A palm-sized floor robot gets its grip from two soft tyres, and this note covers one of them. It fits a plastic wheel with a groove 12.3 mm across at the floor and 3.8 wide, between flanges 13.3 and 13.5 mm across. It is put on by hand, without adhesive.

The wheel's axis should be 8 mm above the floor, and the gearbox above begins 9.0 mm over that axis.

In use the tyre carries about 0.5 N and must pass 3 mN·m from wheel to floor without creeping round in its groove. The wheel pair also swivels on the spot, which drags the tyre sideways on tiles, laminate and wood. It mustn't mark them. A person leaning on the robot can put 50 N on one tyre. Order quantity is 400,000 a year.

A plain ring is enough: 16 mm outside, 12 inside, 3.8 wide. It is moulded in TPE, which grips smooth floors and stretches on by hand. I'd choose a non-marking grade.

The bore is 0.3 mm smaller than the groove, a stretch of 2.5%. With a modulus near 5 MPa the ring's tension is about 1 N, so it presses on the groove with 6 N in all. At a friction of 0.6 that holds about 22 mN·m, well over the 3 needed.

Stretching makes the outside about 16.2 mm, so the axle rides 0.1 high and the tyre still clears the gearbox. The outer corners are rounded by 1.3 mm, leaving a flat tread of 1.2. Under 50 N the tread squashes toward the flanges, which stand about 1.4 mm below it. Whether it recovers fully is to be tested.

CAD program (CadQuery, mm):

```python
"""Tyre, lying on its side: z is the wheel's axis, which is level in the robot, and one side face is at z = 0."""

import cadquery as cq

WHEEL_D = 16.0
TYRE_T = 2.0
TYRE_W = 3.8

r = WHEEL_D / 2
result = (
    cq.Workplane("XY")
    .circle(r)
    .circle(r - TYRE_T)
    .extrude(TYRE_W)
    .edges(cq.selectors.RadiusNthSelector(-1))
    .fillet(1.3)
)
```
